- Hangs the electronics of a drone dock below its deck, inside a half-round tub.
- Datum: centre of the tray's underside, 160 mm below the tub's axis; X along the axis.
- Hung from: two walls with M5 threads in their lower edges at x = -160, 0, 160 and y = ±333.5, 94 mm up.
- Room: tub radius 359.5 mm; a motor from x = -260 outward.
- Units, with M4 threads underneath: charger at (125, 170), threads ±40 in x; computer (-125, 220) and router (-5, 230), ±30.
- Device rail: M4 at (-120, -170 ±84).
- Circuit board: centre (-85, 60), six M3 posts at x ±95 and 0, y ±45.
- Cooler below, at (110, 0): blows up, and its 136 x 120 mm flange must lift out.
- Stray water drips near y = ±306.
- Load about 1.2 kg. 1,200 a year.

The walls are 94 mm above the electronics, so the tray is one sheet folded into a hanging trough: floor, two sides and two outward flanges for the six screws. No brackets are needed.

The floor is 400 x 580 mm. At that depth its corners lie at 331 mm radius, inside the tub, and its end stays clear of the motor. For 1.2 kg, 1.5 mm 5052 is ample once the two open ends have 15 mm upturned edges. These are folded first, while the press can still reach them.

A 144 x 128 mm window lets the cooler blow through and its flange pass with 4 mm to spare on each side. Four slots, 140 x 14 mm, in the flanges at y = ±306 let water fall past the electronics.

Units are screwed from below. Rail and board get pressed-in nuts and posts, so they can be changed from above.

CAD program (build123d, mm):

```python
"""Electronics tray."""

from build123d import *

AXIS = 405  # tub's axis above the ground
COOLER_X = 110
DECK = 680
RIM_T = 1.5
WALL_T = 10
WALL_BOTTOM = -66
WALL_OUT = DECK / 2 - RIM_T
WALL_MID = WALL_OUT - WALL_T / 2
TRAY_L, TRAY_W, TRAY_Z, TRAY_T, TRAY_EDGE, TRAY_EDGE_L, TRAY_SCREW_X = 400, 580, 245, 1.5, 15, 560, (-160, 0, 160)
DRIP_SLOT, DRIP_AT = (140, 14), (80, 306)  # stray water falls through these slots in the flanges
TRAY_WINDOW = (144, 128)  # the cooler blows through it, and lifts out through it
UNITS = {  # middle, size, tapped holes in the underside
    "Charger": ((125, 170), (110, 70, 35), [(-40, 0), (40, 0)]),
    "Computer": ((-125, 220), (95, 65, 30), [(-30, 0), (30, 0)]),
    "Router": ((-5, 230), (84, 74, 25), [(-30, 0), (30, 0)]),
}
DIN_AT = (-120, -170)
DIN_L = 180
DIN_END = 6
BOARD_AT = (-85, 60)
BOARD_HOLES = [(x, y) for x in (-95, 0, 95) for y in (-45, 45)]
CLEAR = {3: 3.4, 4: 4.5, 5: 5.5, 6: 6.6, 8: 9}
CLINCH_HOLE = 5.4
STANDOFF_HOLE = 4.2


def corners(width, height, x=0, y=0):
    return [(x + i * width / 2, y + j * height / 2) for i in (-1, 1) for j in (-1, 1)]


def both_sides(half):
    """An outline that is symmetric about Y, from its right half."""
    return [*half, *[(-x, y) for x, y in reversed(half)]]


def polygon(points, mode=Mode.ADD):
    area = sum(a[0] * b[1] - b[0] * a[1] for a, b in zip(points, [*points[1:], points[0]]))
    Polygon(*(points if area > 0 else points[::-1]), align=None, mode=mode)


def folded(plane, line, thickness):
    """The section of a sheet folded square along a middle line, with inside radii of one thickness."""
    points = [Vector(p) for p in line]
    ways = [(b - a).normalized() for a, b in zip(points, points[1:])]
    left = [Vector(-w.Y, w.X) for w in ways]
    offsets = [left[0], *[a + b for a, b in zip(left, left[1:])], left[-1]]
    sides = {s: [p + o * (s * thickness / 2) for p, o in zip(points, offsets)] for s in (1, -1)}
    with BuildSketch(plane) as section:
        polygon([(p.X, p.Y) for p in sides[1] + sides[-1][::-1]])
        for k, (a, b) in enumerate(zip(ways, ways[1:]), 1):
            inside = 1 if a.cross(b).Z > 0 else -1
            for side, radius in ((inside, thickness), (-inside, 2 * thickness)):
                fillet(section.vertices().sort_by_distance(sides[side][k])[0], radius)
    return section.sketch


UNIT_SCREWS = [(x + dx, y + dy) for (x, y), _, holes in UNITS.values() for dx, dy in holes]
DIN_SCREWS = [(DIN_AT[0], DIN_AT[1] + s * (DIN_L / 2 - DIN_END)) for s in (-1, 1)]
BOARD_SCREWS = [(BOARD_AT[0] + x, BOARD_AT[1] + y) for x, y in BOARD_HOLES]
TRAY_SCREWS = [(x, y) for x in TRAY_SCREW_X for y in (-WALL_MID, WALL_MID)]
TRAY_H = AXIS + WALL_BOTTOM - TRAY_Z

y, x, low, high = (TRAY_W - TRAY_T) / 2, (TRAY_L - TRAY_T) / 2, TRAY_T / 2, TRAY_H - TRAY_T / 2
with BuildPart() as tray:
    extrude(folded(Plane.YZ, both_sides([(DECK / 2 + 2, high), (y, high), (y, low)]), TRAY_T), TRAY_L / 2 - 2 * TRAY_T, both=True)
    extrude(folded(Plane.XZ, both_sides([(x, TRAY_EDGE), (x, low)]), TRAY_T), TRAY_EDGE_L / 2, both=True)
    with BuildSketch():
        for places, d in ((UNIT_SCREWS, CLEAR[4]), (DIN_SCREWS, CLINCH_HOLE), (BOARD_SCREWS, STANDOFF_HOLE), (TRAY_SCREWS, CLEAR[5])):
            with Locations(*places):
                Circle(d / 2)
        with Locations((COOLER_X, 0)):
            RectangleRounded(*TRAY_WINDOW, 5)
        with Locations(*corners(2 * DRIP_AT[0], 2 * DRIP_AT[1])):
            RectangleRounded(*DRIP_SLOT, 2)
    extrude(amount=TRAY_H, mode=Mode.SUBTRACT)

result = tray.part
```
